A spray nozzle hangs below each of four motor pods on a crop-spraying drone. This part holds the nozzle at its height and leads the hose into it. Depths are below the arm's axis.

- At the top it is bonded into a socket of 12.1 mm bore, from 42 to 72 mm deep.
- The nozzle body is made to clamp on a 12 mm tube. It covers the last 14 mm, down to 152 mm, and its hose port, 9.5 mm across, reaches 12 mm up inside.
- A 6 mm hose comes from the arm's side, sloping down at 33°. It meets the part at a depth of 91 mm and must turn down into the port.
- Nozzle and cap weigh 34 g.
- Fertiliser spray wets it all day.
- 4,000 a year.

The nozzle body asks for a 12 mm tube and its port for a bore above 9.5 mm. Standard 12 × 1 mm tube in 6061 gives both, with a 10 mm bore. It is sawn to 110 mm and anodised against the salts.

The main opening is the hose's way in, a slot 7 mm wide and 24 mm long in the wall that faces the arm. It is 1 mm wider than the hose. Its length lets the hose come in at a slant and bend downward without being pinched on the edge.

The slot's middle is at 91 mm, where the hose arrives. That leaves 7 mm of whole tube under the socket and 31.5 mm below the slot, down to a drain that ends 0.5 mm above the nozzle's clamp, so both joints hold on a full ring. With only 34 g below it, the slotted section has strength to spare.

Spray runs down the hose and in at the slot, and the nozzle body closes the lower end. Without a drain, salty water would stand up to 49 mm deep inside. So a 3 mm hole goes through the wall at a depth of 136 mm, in line with the slot and just above the nozzle's clamp; only a few drops then stay round the port.

The part in CadQuery (millimetres):

```python
"""Drop tube."""

import cadquery as cq

DROP_D = 12
DROP_WALL = 1
DROP_TOP = -42
DROP_BOTTOM = -152
DROP_SLOT_Z, DROP_SLOT_L, DROP_SLOT_W = -91, 24, 7
DROP_DRAIN_Z, DROP_DRAIN_D = -136, 3  # just above the nozzle's clamp

tube = (
    cq.Workplane("XY", origin=(0, 0, DROP_BOTTOM))
    .circle(DROP_D / 2)
    .circle(DROP_D / 2 - DROP_WALL)
    .extrude(DROP_TOP - DROP_BOTTOM)
)

# the hose goes in here and down to the nozzle
slot = (
    cq.Workplane("YZ", origin=(0, 0, DROP_SLOT_Z))
    .slot2D(DROP_SLOT_L, DROP_SLOT_W, 90)
    .extrude(-DROP_D)
)

# lets out the spray that runs in at the slot
drain = (
    cq.Workplane("YZ", origin=(0, 0, DROP_DRAIN_Z))
    .circle(DROP_DRAIN_D / 2)
    .extrude(-DROP_D)
)

result = tube.cut(slot).cut(drain)
```
